Each arm of a quadcopter frame is clamped by a single M3 screw between two plates 3 mm apart. A piece in the same layer must stop all four arms from swinging.

Interfaces (x from the centreline, y rearward, mm):

- Clamp screws at (±13, -27) and (±18.2, 7); arms point 23° forward and 42° back of sideways.
- Each arm ends inboard in a flat-sided tongue 6 mm wide, running from 4.5 to 10.5 mm behind its screw, with 1.2 mm end corners.
- M3 threads in the lower plate at (0, -17.5) and (0, -3.5).
- Keep clear of 3.5 mm screw heads at (±12.75, -14.25), and of cords running outward from x = ±13 at y = -15.

Requirements:

- Resist 50 N sideways at a rotor 56.5 mm outboard of its screw.
- Rotor play from the tongue and the screw's 3.1 mm hole: 1 mm at most either way.
- The clamp must press on the arms alone.
- Any arm slides in or out with only its own screw removed.
- 500 a year.

A 50 N knock makes 2,825 N mm about the clamp screw. The tongue bears 9.3 mm behind it, so a socket flank takes about 300 N. Carbon sheet (T700, about 600 MPa) carries that at little mass, and a router cuts all four sockets in one set-up, which keeps them true to each other.

The sheet is 2 mm in a 3 mm layer, so the plates never squeeze it. Sockets are 6.1 mm wide, 0.05 mm a side, with flanks held to ±0.025 mm. With equally close tongues, the rotor moves at most about 0.96 mm either way. The jaws' rounded tips lead the tongue in.

The weakest section is the 4.7 mm web between the front sockets, at about 175 MPa. The waist is drawn in to miss the screw heads and cords. Two countersunk holes, 14 mm apart, centre the lock and fix its angle.

CAD program (build123d, mm):

```python
"""Arm lock."""

from math import cos, radians, sin
from build123d import *

PLATE_T = 2.0
M3 = 3.0
FLAT_HEAD_H = 1.7
SINK_D, SINK_HOLE = M3 + 2 * FLAT_HEAD_H, 3.4   # takes the head with its rim, flush with the lock's top face
FRONT_ARM = (13.0, -27.0, -23.0)       # clamp screw x, y and the arm's angle
REAR_ARM = (18.2, 7.0, 42.0)
LOCK_SCREWS = [(0, -17.5), (0, -3.5)]  # their two cones locate and clock the lock
TONGUE_W = 6.0
TONGUE_END = -10.5
TONGUE_R = 1.2
LOCK_PLAY, END_PLAY = 0.05, 0.2        # a side, and at the tongue's end: any arm slides into any socket
JAW_END, JAW_W, JAW_R = -5.5, 2.8, 1.0   # the jaws' round tips lead the tongue in
LOCK_WAIST, LOCK_BAY = (8.5, -13.0), 0.0   # the waist clears the 3.5 mm screw heads and the cords


def on_arm(arm, along, across, radius=0):
    """A corner given in an arm's own directions, in the frame's plan."""
    x, y, angle = arm
    c, s = cos(radians(angle)), sin(radians(angle))
    return (x + along * c - across * s, y + along * s + across * c, radius)


def both_sides(half):
    """The corners of a whole outline from those of its left half."""
    return half + [(-x, y, r) for x, y, r in reversed(half) if x]


def rounded(corners):
    """A face from corners (x, y, radius)."""
    with BuildSketch(mode=Mode.PRIVATE) as sketch:
        with BuildLine():
            FilletPolyline([c[:2] for c in corners], radius=[c[2] for c in corners], close=True)
        make_face()
    face = sketch.face()
    return face if face.normal_at().Z > 0 else -face


SOCKET, SOCKET_END = TONGUE_W / 2 + LOCK_PLAY, TONGUE_END - END_PLAY
JAWS = [(JAW_END, -SOCKET - JAW_W, JAW_R), (JAW_END, -SOCKET, JAW_R), (SOCKET_END, -SOCKET, TONGUE_R),
        (SOCKET_END, SOCKET, TONGUE_R), (JAW_END, SOCKET, JAW_R), (JAW_END, SOCKET + JAW_W, JAW_R)]
LOCK_OUTLINE = both_sides([*[on_arm(FRONT_ARM, *corner) for corner in JAWS], (*LOCK_WAIST, 4),
                           *[on_arm(REAR_ARM, *corner) for corner in JAWS], (0, LOCK_BAY, 8)])

with BuildPart() as lock:
    with BuildSketch():
        add(rounded(LOCK_OUTLINE))
    extrude(amount=PLATE_T)
    with Locations(Plane.XY.offset(PLATE_T)), Locations(*LOCK_SCREWS):
        CounterSinkHole(SINK_HOLE / 2, SINK_D / 2, counter_sink_angle=90)

result = lock.part
```
